- Closes the hand hole through which a fitter lays and ties the cable loop in a robot's base.
- The hole is 76 mm wide and 140 mm high, with 12 mm corners, in a flat milled face.
- Four M4 threads surround it, 90 mm apart across and 154 mm apart in height, centred on the hole.
- A 0.5 mm flat gasket lies between.
- No load but the screws and an occasional kick.
- Welding spatter and grinding dust outside; they must stay out.
- Opened only for cable work, then used again. 1,000 a year.

Spatter and kicks rule out a thin plastic lid, so this is a flat plate of 3 mm S235, laser-cut and painted. With no bends it needs no tool, and it lies flat on the gasket.

At 106 × 170 mm it overlaps the hole by 15 mm all round. The screws sit 8 mm in from the plate's edges, and 4.5 mm is left between each screw hole and the line of the opening, so the gasket is unbroken there. The holes are 5 mm for M4 screws; the 1 mm of play takes the scatter of threads and gasket. The corners are rounded to 6 mm for the fitter's hands.

The model, in CadQuery:

```python
"""Hatch cover. x runs across and y up from the base's mounting face, so the hole's centre is at (0, 119); z runs through the plate from its outer face."""

import cadquery as cq

HATCH_AT, HATCH, HATCH_RIM = (0, 119), (76, 140), 15  # the J1 cable loop is laid and tied through it
SHEET_T = 3

HATCH_PAD = [size + 2 * HATCH_RIM for size in HATCH]

cover = (
    cq.Workplane("XY")
    .center(*HATCH_AT)
    .rect(*HATCH_PAD)
    .extrude(SHEET_T)
    .edges("|Z")
    .fillet(6)
)
cover = cover.cut(
    cq.Workplane("XY")
    .center(*HATCH_AT)
    .rarray(HATCH[0] + HATCH_RIM - 1, HATCH[1] + HATCH_RIM - 1, 2, 2)
    .circle(5 / 2)
    .extrude(SHEET_T)
)

result = cover
```
